- Upright of a stand that carries a roller conveyor from one side only.
- Datum: the floor under the conveyor's middle; distances towards the train are positive.
- Above: a flat bar 840 mm long and 60 wide, centred on the datum, its underside at 568.8 mm.
- Below: a floor plate 240 mm square, centred at +355, its top at 12.7 mm.
- Load: 11 kN downwards, half on each side of the conveyor, near ±380.
- Keep free: stackers' legs, 150 mm high, come in from the negative side as far as +96.
- Keep free: the angle that carries the returning conveyor chain lies from +405.9 outwards, 500 to 551 mm above the floor.
- 54 a year. The stands must suit small batches.

A post under the middle would stand in the stackers' way, so the stand becomes a knee: a foot on the train's side and an arm that reaches back under the bar to its far end. One flat plate does both. On the train's side its top stops 25 mm short of the bar's end, which keeps it 11 mm clear of the returning chain's angle. Laser-cut from 12.7 mm S235, it needs no bending and no joints of its own.

The underside slopes from a 30 mm deep tip down to the heel. At 150 mm above the floor it stays clear as far as about +188. The arm gets deeper as its moment grows.

The heel carries the largest moment. At its narrowest, 88 mm above the floor, it is 209 mm wide, and the load acts 349 mm from its middle: 11 kN x 0.349 = 3.84 kN m, or 41.5 MPa. Direct compression adds 4.1 MPa, which makes 45.6 MPa. That leaves enough in hand to cut a three-cornered window, with strips of 70 mm and more round it. The inner corner of the knee is rounded to 60 mm so that stress doesn't gather there.

The model, in CadQuery:

```python
"""Stand web."""

import math
import cadquery as cq

INCH = 25.4
PLATE_10 = 9.53
PLATE_13 = 12.7
ROLLER_D = 70
CONVEYOR_TOP = 656
ROLLER_Z = CONVEYOR_TOP - ROLLER_D / 2
LINK_PITCH = 0.5 * INCH
LINK_ROLLER_D = 8.51
ROLLER_TEETH = 11
RUNNER_H = 0.4375 * INCH
ROLLER_R = LINK_PITCH / 2 / math.sin(math.pi / ROLLER_TEETH)
BED_T = 0.1875 * INCH
BED_TOP = ROLLER_Z - ROLLER_R - LINK_ROLLER_D / 2 - RUNNER_H
STAND_BAR_L = 840
STAND_FOOT_Y = 355
STAND_FOOT = 240
STAND_TOP = BED_TOP - BED_T - PLATE_10


def outline(*corners):
    """A plate through corners (u, v), or (u, v, radius) where it is rounded."""
    plate = cq.Workplane("XY").polyline([c[:2] for c in corners]).close().extrude(PLATE_13)
    for u, v, radius in (c for c in corners if len(c) == 3):
        plate = plate.edges(cq.selectors.NearestToPointSelector((u, v, PLATE_13 / 2))).fillet(radius)
    return plate


def make_stand_web():
    """A knee that leaves the floor under the conveyor's front free; u runs from the conveyor's middle toward the train."""
    half, heel, neck = STAND_BAR_L / 2, STAND_FOOT_Y + STAND_FOOT / 2 - 10, STAND_BAR_L / 2 - 25
    web = outline((-half, STAND_TOP), (-half, STAND_TOP - 30, 10), (60 - half, STAND_TOP - 34, 40), (heel - STAND_FOOT + 20, 110, 60),
                  (heel - STAND_FOOT + 20, PLATE_13), (heel, PLATE_13), (neck, STAND_TOP - 100, 60), (neck, STAND_TOP))
    window = outline((-160, STAND_TOP - 70, 15), (neck - 80, 165, 30), (neck - 80, STAND_TOP - 70, 30))
    return web.cut(window)


result = make_stand_web()
```
